This piece carries a toy's nodding head. Datum is the nod axis, a 3 mm pin between lugs 25.8 mm apart. The neck line leans 20° forward; along it, the underside of the head's 2.8 mm floor is 13.7 mm up, and a thin shelf in the head is 31.5 mm up. The head closes round the yoke from front and back, faces 28° to the right, and must not twist. The yoke goes in from below through a 25 mm hole.

A 3 mm thick drive lever, its inner face 16.6 mm left of the middle, is fixed 26 mm behind the axis, at its height and 13.5 mm below. A tail link, 2.6 mm thick and centred 7.6 mm to the left, pivots 26.4 mm behind and 31.5 mm below. The nod is ±2.6°; at ±3° a forced head lands on fixed pads, 29 mm ahead of the neck line and 29 mm behind it. A child may pull the head, or an ear 88 mm from the middle of the axis, with 90 N. 100,000 a year.

The head must be held against a pull without screws that a child could work loose. Its floor therefore lies in a 3.2 mm groove between two flanges, 23 mm across, which still pass the 25 mm hole. Between them the neck is a hexagon, 18 mm over its corners and set to the head's 28°, so the head cannot twist. A third flange above the shelf steadies it.

The rest is a 2.4 mm plate in the middle plane, with cross ribs, and a hub 25.4 mm wide for the pin. Pegs of 4.5 mm carry the links, with a screw pilot in each end. Those for the lever are 0.1 mm shorter than it is thick, so it is clamped; the tail's peg is 0.3 mm longer, so its link swings.

It is moulded in ABS and parted along the plate. Ribs narrow to both sides, and the two long pegs are cored from behind.

An ear pulled with 90 N gives an estimated 35 MPa, close to the yield of 42. That needs a pull test.

The model, in FreeCAD:

```python
"""Neck yoke. Drawn with z up the neck line, x ahead and square to it, and y to the left; the nod axis lies 7.5 mm below the origin. The head's floor lies in a groove between two flanges, which takes a push or a pull on the head; the shelf steadies it."""

import math
import FreeCAD as App
import Part
from FreeCAD import Vector

UP, DOWN, BACK, LEFT, RIGHT = (Vector(*v) for v in ((0, 0, 1), (0, 0, -1), (-1, 0, 0), (0, 1, 0), (0, -1, 0)))
WALL, RIB, DRAFT, LEAST_DRAFT, PLAY, LEAD = 2.8, 1.8, 0.7, 0.55, 0.15, 0.3
SMALL_LONG = 6.5
SMALL_PILOT = 1.7
NECK_AT = (29, 0, 88.5)
NECK_TILT = 20
PEG_D = 4.5
HEAD_LINK_Y = 18.1
TAIL_LINK_Y = 7.6
LINK_THICK = 2.6
FORK_THICK = 3
FORK_PEGS = 13.5
NOD_DROP = 7.5
NOD_PIN = (3, 32)
NOD_LUG_Y = 13
NOD_LEVER = 26
WAG_PEG = (0, 50)
YOKE_HEX = 9
YOKE_FLANGE = 23
YOKE_PLATE = 2.4
SHELF_Z = 24
YOKE_GROOVE = WALL + 0.4  # between the two flanges that hold the head's floor
HEAD_TURN = 28
HEAD_FLOOR = 6.2
NECK = App.Placement(Vector(*NECK_AT), App.Rotation(LEFT, NECK_TILT))
NOD_AT = NECK.multVec(Vector(0, 0, -NOD_DROP))
NOD_PEG_AT, WAG_PEG_AT = NOD_AT + BACK * NOD_LEVER, Vector(WAG_PEG[0], 0, WAG_PEG[1])
FORK_PEG_AT = NOD_PEG_AT + DOWN * FORK_PEGS


def turned(at, way, *profile):
    """A round body on the line from at along way, through (diameter, distance) pairs."""
    points = [Vector(0, 0, profile[0][1]), *(Vector(d / 2, 0, z) for d, z in profile), Vector(0, 0, profile[-1][1])]
    body = Part.Face(Part.makePolygon(points + points[:1])).revolve(Vector(0, 0, 0), UP, 360)
    body.Placement = App.Placement(at, App.Rotation(UP, way))
    return body


def drafted(d, length, draft=DRAFT):
    return d + 2 * length * math.tan(math.radians(draft))


def rod(at, way, d, length):
    return turned(at, way, (d, 0), (d, length))


def boss(tip, way, d, length):
    """A post, d across at its tip, that widens toward its root."""
    return turned(tip, way, (d, 0), (drafted(d, length), length))


def pilot(mouth, way, d, depth, true_at=3):
    """A drafted hole with a lead-in; d holds at the depth true_at."""
    return turned(mouth, way, (d + 2 * LEAD, 0), *((drafted(d, true_at - z, LEAST_DRAFT), z) for z in (LEAD, depth)))


def tapered(x0, x1, z0, z1, length, draft=DRAFT):
    """A drafted block that runs to the left from the side view's plane."""
    lean = length * math.tan(math.radians(draft))
    return Part.makeWedge(x0, 0, z0, z0 + lean, x0 + lean, x1, length, z1, z1 - lean, x1 - lean)


def mirrored(shape):
    return shape.mirror(Vector(0, 0, 0), LEFT)


def slot(start, end, width):
    """A plate with round ends, centred on the side view's plane."""
    along = (end - start).normalize() * (width / 2)
    across = along.cross(LEFT)
    outline = Part.Wire([
        Part.LineSegment(start + across, end + across).toShape(),
        Part.Arc(end + across, end + along, end - across).toShape(),
        Part.LineSegment(end - across, start - across).toShape(),
        Part.Arc(start - across, start - along, start + across).toShape(),
    ])
    return Part.Face(outline).extrude(LEFT * YOKE_PLATE).translated(RIGHT * (YOKE_PLATE / 2))


def neck_hexagon():
    """The yoke's keyed neck, in the head's frame: its corners lie on the partings of both the yoke and the head."""
    return [Vector(YOKE_HEX * math.cos(a), YOKE_HEX * math.sin(a), 0) for a in map(math.radians, (HEAD_TURN, 90, 180 - HEAD_TURN, 180 + HEAD_TURN, 270, -HEAD_TURN))]


def parted(x0, x1, z0, z1, reach):
    """A rib across the side view that narrows to both sides."""
    left = tapered(x0, x1, z0, z1, reach)
    return left.fuse(mirrored(left)).removeSplitter()


nod, fork, wag = (NECK.inverse().multVec(at) for at in (NOD_PEG_AT, FORK_PEG_AT, WAG_PEG_AT))
hub, floor, shelf_top, fork_seat = Vector(0, 0, -NOD_DROP), HEAD_FLOOR - 0.1, SHELF_Z + RIB / 2, HEAD_LINK_Y - FORK_THICK / 2
corners = neck_hexagon()
key = Part.Face(Part.makePolygon(corners + corners[:1])).extrude(UP * 40).rotated(Vector(0, 0, 0), UP, -HEAD_TURN)

yoke = Part.makeBox(13, YOKE_PLATE, shelf_top + NOD_DROP, Vector(-6.5, -YOKE_PLATE / 2, -NOD_DROP))
yoke = yoke.multiFuse([slot(hub, nod, 13), slot(nod, wag, 8)]).removeSplitter()

ribs = [parted(-1.7, 1.7, -NOD_DROP, shelf_top, 7), parted(-1.4, 1.4, -NOD_DROP, floor - 1, YOKE_FLANGE / 2 - 0.5)]
yoke = yoke.multiFuse(ribs).removeSplitter()
for low in (floor - RIB, floor + YOKE_GROOVE, shelf_top):
    flange = parted(-15, 15, low, low + RIB, 15).common(rod(Vector(0, 0, 0), UP, YOKE_FLANGE, 40))
    yoke = yoke.fuse(flange).removeSplitter()
for low, high in ((floor - 1, floor + YOKE_GROOVE + 1), (shelf_top - WALL, shelf_top + 1)):
    yoke = yoke.fuse(parted(-15, 15, low, high, 15).common(key)).removeSplitter()

pockets = [tapered(x - 1.5, x + 1.5, low, high, 12, draft=-DRAFT)
           for x in (-3.4, 3.4) for low, high in ((floor + LEAD, floor + YOKE_GROOVE - LEAD), (shelf_top - LEAD - 1.3, shelf_top - LEAD))]  # they core the keys, beside the rib
left_pockets = [pocket.translated(LEFT * (YOKE_PLATE / 2)) for pocket in pockets]
right_pockets = [mirrored(pocket).translated(RIGHT * (YOKE_PLATE / 2)) for pocket in pockets]
yoke = yoke.cut(left_pockets + right_pockets).removeSplitter()

yoke = yoke.multiFuse([boss(hub + way * (NOD_LUG_Y - 0.3), way * -1, 7, NOD_LUG_Y - 0.3) for way in (LEFT, RIGHT)]).removeSplitter()
web = tapered(-YOKE_PLATE / 2, YOKE_PLATE / 2, -FORK_PEGS / 2, FORK_PEGS / 2, fork_seat - 0.5)
web = web.rotated(Vector(0, 0, 0), LEFT, -NECK_TILT).translated((nod + fork) * 0.5)
yoke = yoke.fuse(web).removeSplitter()

for at, shoulder, long in ((nod, fork_seat, FORK_THICK - 0.1), (fork, fork_seat, FORK_THICK - 0.1), (wag, TAIL_LINK_Y - LINK_THICK / 2 - PLAY, LINK_THICK + 2 * PLAY)):
    end = shoulder + long  # the head link is clamped; the tail link swings
    peg = turned(at, LEFT, (drafted(6.6, shoulder), 0), (6.6, shoulder), (PEG_D, shoulder), (PEG_D, end - LEAD), (PEG_D - LEAD, end))
    yoke = yoke.fuse(peg).removeSplitter()
    yoke = yoke.cut(pilot(at + LEFT * end, RIGHT, SMALL_PILOT, SMALL_LONG + 1))
yoke = yoke.cut([boss(at + LEFT * (HEAD_LINK_Y - SMALL_LONG - 1), RIGHT, 3, HEAD_LINK_Y) for at in (nod, fork)])  # the long pegs are cored from behind
yoke = yoke.cut([pilot(hub + way * (NOD_LUG_Y - 0.3), way * -1, NOD_PIN[0] + 0.06, NOD_LUG_Y - 0.3, NOD_LUG_Y - 0.3) for way in (LEFT, RIGHT)])

result = yoke.removeSplitter()
Part.show(result)
```
